To recharge, a robot drives over a floor dock with two flat contacts, 14 mm high and 52 mm apart; one of these pieces touches each contact and carries 35 A for over an hour. It slides upright in a plastic block that is 50 mm high, with its underside 24 mm above the floor and a bore of 10.2 mm. A coil spring, 15 mm across, pushes it down from the block. Its lowest point hangs 10 mm above the floor when free, and it must be able to rise by 8 mm. On top of the block it carries a 1.6 mm washer, which stops its fall, an M6 ring terminal and a nut. The floor pan round it has a 44 mm opening. 200 a year.

Current asks for copper, and a contact that slides asks for a surface that stays clean, so I turn it from copper bar and silver-plate it.

The underside is a cone of 18 degrees, from a 10 mm flat sole to 40 mm across. The dock's edge, 4 mm above the sole, meets it at a radius of 17 mm and lifts it, from whichever side the robot comes. The 40 mm leave 2 mm all round in the pan and 12 mm between the two pieces.

The 10 mm stem has 0.2 mm of play in the block. It is 58 mm long: 50 for the block and 8 for the travel. Its shoulder carries the washer, and above it 10 mm of M6 take terminal and nut. The thread's relief, 4.4 mm across, is the smallest section; even if all the current passed there, 35 A on 15 mm² would be 2.3 A/mm².

The model, in FreeCAD:

```python
"""Charging pad. z points up from the top face of the 40 mm disc, which hangs 16 mm above the floor when free."""

import FreeCAD as App
import Part
from FreeCAD import Vector

CHARGE_BLOCK = (40, 118, 50)
CHARGE_TRAVEL = 8
CHARGE_PAD_D, CHARGE_SOLE_D, CHARGE_PAD_H, CHARGE_RIM, CHARGE_STEM_D, CHARGE_STUD_L = 40, 10, 6, 1, 10, 10  # a cone of 18 degrees rides onto the dock's contact


def half_section(outside):
    """The sketch that is revolved about z."""
    points = [(0, outside[0][1])] + outside + [(0, outside[-1][1])]
    points.append(points[0])
    return Part.Face(Part.makePolygon([Vector(d / 2, 0, z) for d, z in points]))


CHARGE_STEM_L = CHARGE_TRAVEL + CHARGE_BLOCK[2]
CHARGE_PAD_RELIEF = (4.4, CHARGE_STEM_L, 2)


def make_charging_pad():
    edge = 0.5
    stud_d = 6
    stud_end = CHARGE_STEM_L + CHARGE_STUD_L
    bottom, z, width = CHARGE_PAD_RELIEF
    # (diameter, z) along the turned piece
    outside = [
        (CHARGE_SOLE_D, -CHARGE_PAD_H),
        (CHARGE_PAD_D, -CHARGE_RIM),
        (CHARGE_PAD_D, -edge),
        (CHARGE_PAD_D - 2 * edge, 0),
        (CHARGE_STEM_D, 0),
        (CHARGE_STEM_D, CHARGE_STEM_L - edge),
        (CHARGE_STEM_D - 2 * edge, CHARGE_STEM_L),
        (bottom, z),
        (bottom, z + width),
        (stud_d, z + width),
        (stud_d, stud_end - edge),
        (stud_d - 2 * edge, stud_end),
    ]
    return half_section(outside).revolve(Vector(0, 0, 0), Vector(0, 0, 1), 360)


result = make_charging_pad()
Part.show(result)
```
